- Outlet valve body of a reagent pump. It must also shut by itself when the spout is taken off.
- Distances run outward from the pump's upright axis, along the level outlet.
- Block port: thread 12 x 1, mouth at 16.5 mm; at 7.5 mm an 11 mm core ends in a 31° cone, to be sealed without a ring.
- Housing wall: 12.4 mm hole, front at 26.5 mm.
- Spout coupling: pushed on by hand, mouth at 34 mm, 9.91 mm bore from 37.5 to 44 mm. Its central pin, 1.2 mm thick, reaches back to 39.5 mm.
- Contents: retainer 8 x 8.6 mm, ceramic seat 8 x 5 mm with its front at 20.5 mm, two 4 mm balls, and between them a spring 3.6 mm across. The pin holds the outer ball 1 mm open, centred at 37.5 mm.
- 4 bar at most; water, ethanol, 20% hydrochloric acid; steam at 121 °C.
- 20,000 a year.

Two valves share one bore and one spring here. All the contents go in from the pump's end, and the seat and retainer, pressed into a 7.91 mm bore, close it.

At the far end the bore narrows in a 45° cone to a 2.6 mm hole. The coupling's pin enters there and keeps the outer ball off the cone. Without the coupling, the spring moves the ball 1 mm and shuts the way out. Three ribs guide balls and spring in a circle of 4.3 to 4.5 mm, with room for liquid between them.

The body is moulded in PFA for the acid; sealing edge, seat bore and spigot are then turned. A 10 mm nose seals on the port's cone. The collar stays 0.4 mm clear of the housing, so it can't take the tightening force from the nose.

The 10 mm spigot is 0.09 mm tight in the coupling. Behind it, a 12 mm hexagon stops the coupling and takes a spanner.

The part in build123d (millimetres):

```python
"""Discharge valve. Built along z, which is the reach. Its far cone seats the safety ball when the spout is off."""

from math import radians, sqrt, tan
from build123d import *

PLAY = 0.2
TIGHT = 0.09
VALVE_THREAD = 12
FINE_PITCH = 1
RUN_OUT = 1.6
OUTLET_FLOOR = 7.5
BALL_D = 4
CHAMBER_D = 6.4
GUIDE_D = 4.3
HEX_AF = 12
SEAT_D = 8
OUTLET_SEAT = 20.5
SAFETY_BALL = 37.5
SPIGOT_D = 10
SPIGOT_FROM = 34
SPIGOT_END = 42.5
NOSE_R, NOSE_PAST = (VALVE_THREAD - FINE_PITCH) / 2 - 0.5, 0.5 * tan(radians(31))  # where a valve's nose meets the port's cone
MOUNT = 26.5
CUT = Mode.SUBTRACT


def upright(reach=0):
    """Sketch plane (radius, height) about an upright axis."""
    return Plane.XZ.offset(reach)


def sketch(plane, *corners):
    """A face through corners (u, v), or (u, v, radius) where they are rounded."""
    with BuildSketch(plane) as face:
        Polygon(*[c[:2] for c in corners], align=None)
        for u, v, radius in (c for c in corners if len(c) == 3):
            fillet(face.vertices().sort_by_distance((u, v, 0))[0], radius)
    return face.sketch


def spin(*corners, on=upright(), mode=Mode.ADD):
    """Revolves a half section."""
    return revolve(sketch(on, *corners), Axis(on.origin, on.y_dir), mode=mode)


r, nose, collar, bore = VALVE_THREAD / 2, OUTLET_FLOOR - NOSE_PAST, MOUNT + 2 * PLAY, (SEAT_D - TIGHT) / 2
apex, guide = SAFETY_BALL + 1 + BALL_D / sqrt(2), GUIDE_D / 2
rib = sketch(Plane.XZ, (guide + 0.1, OUTLET_SEAT + 0.3), (3.6, OUTLET_SEAT + 0.3), (3.6, apex - guide), (guide, apex - guide))
with BuildPart() as p:
    spin((0, nose), (NOSE_R, nose), (NOSE_R, nose + RUN_OUT + 0.5), (r, nose + RUN_OUT + 1.5), (r, collar), (r + 0.7, collar), (r + 0.7, collar + 1.2),
         (SPIGOT_D / 2, collar + 1.2), (SPIGOT_D / 2, SPIGOT_END - 1), (SPIGOT_D / 2 - 0.4, SPIGOT_END), (0, SPIGOT_END))
    with BuildSketch(Plane.XY.offset(collar + 1.2)):
        RegularPolygon(HEX_AF / 2, 6, major_radius=False, rotation=30)
    extrude(amount=SPIGOT_FROM - collar - 1.2)
    spin((0, nose), (bore + 0.2, nose), (bore, nose + 1), (bore, OUTLET_SEAT),
         (CHAMBER_D / 2, OUTLET_SEAT), (3, apex - 3), (1.3, apex - 1.3), (1.3, SPIGOT_END), (0, SPIGOT_END), mode=CUT)
    for angle in (90, 210, 330):
        extrude(rib.rotate(Axis.Z, angle), 0.45, both=True)

result = p.part
```
